- Keeps the seating lever of a slide-in disk shelf unit shut, until a thumb bends the lever's latch aside.
- Datum: foot of the unit's rear face, on its middle line; y out to the rear, z up.
- It sits on a steel lip, 1 mm thick, upper face at z 1, from x 26 to 102 and out to y 18. The lip has 3.3 mm holes at (42, 10) and (92, 10).
- The latch comes from the left. Its arm ends at x 23, and its barb reaches x 24.9, with the holding face at y 21, between z 2.6 and about 10. As the lever shuts, the barb arrives from the rear, moving toward the face, and must ride over by itself.
- The lever's grip beside it is 7.6 mm high, its outer face at y 20.3. The two should look like one line.
- Load: 50 N outward on the barb, if someone pulls without pressing.
- Ports open just above, so it must stay low.
- Indoor, flame-retardant; 80,000 a year.

A fixed hook with a ramp is a natural moulding, here in flame-retardant PC/ABS. A base 2.2 mm thick lies on the lip, held by two blind rivets.

The hook's tip stands at x 23.3, so it clears the arm by 0.3 mm and overlaps the barb by 1.6 mm. Its holding face is at y 21.4, which leaves the barb 0.4 mm of play to snap in. The outer corner is sloped, and the arriving barb rides over it.

The hook is 3 mm thick and rises to z 10.5, so it holds the barb over its whole height. Its foot is one with the base, which takes most of the pull. 50 N acts about 4.3 mm above the middle of the base, which is 9.5 mm wide there: 50 x 4.3 / (9.5 x 2.2² / 6) = 28 MPa, below what PC/ABS yields at.

To the right of the hook a wall 1.6 mm thick runs on to x 104. It is cut down to z 7.6 with its face at y 20.3, so it carries on the line of the grip and stays below the ports.

The part in CadQuery (millimetres):

```python
"""Catch. A bar on the tray's lip, with the hook that the latch snaps behind."""

import cadquery as cq

RIVET_HOLE = 3.3
LONG_GRIP = 3.2
LATCH_PLAY = 0.4
MOD_T = 1
GRIP_Z = 7.6
GRIP_Y = 20.3
HOOK_Z = 10.5
CATCH_RIVETS = [(42, 10), (92, 10)]
ARM_X = 23


def at_z(z):
    return cq.Workplane("XY", origin=(0, 0, z))


x, y = ARM_X + 0.3, 21 + LATCH_PLAY
hook = [(x, y), (34, y), (34, GRIP_Y - 1.6), (104, GRIP_Y - 1.6), (104, GRIP_Y), (36, GRIP_Y),
        (36, y + 3), (x + 1.4, y + 3), (x, y + 0.8)]

bar = (
    at_z(MOD_T)
    .polyline([(25.5, 1), (104, 1), (104, 19.5), (35, 19.5), (35, 22), (25.5, 22)])
    .close()
    .pushPoints(CATCH_RIVETS)
    .circle(RIVET_HOLE / 2)
    .extrude(LONG_GRIP - MOD_T)
)
catch = (
    bar
    .union(at_z(MOD_T).polyline(hook).close().extrude(HOOK_Z - MOD_T, taper=0.6))
    .cut(at_z(GRIP_Z).moveTo(36, 0).rect(104 - 36, y, centered=False).extrude(HOOK_Z - GRIP_Z))
)

result = catch
```
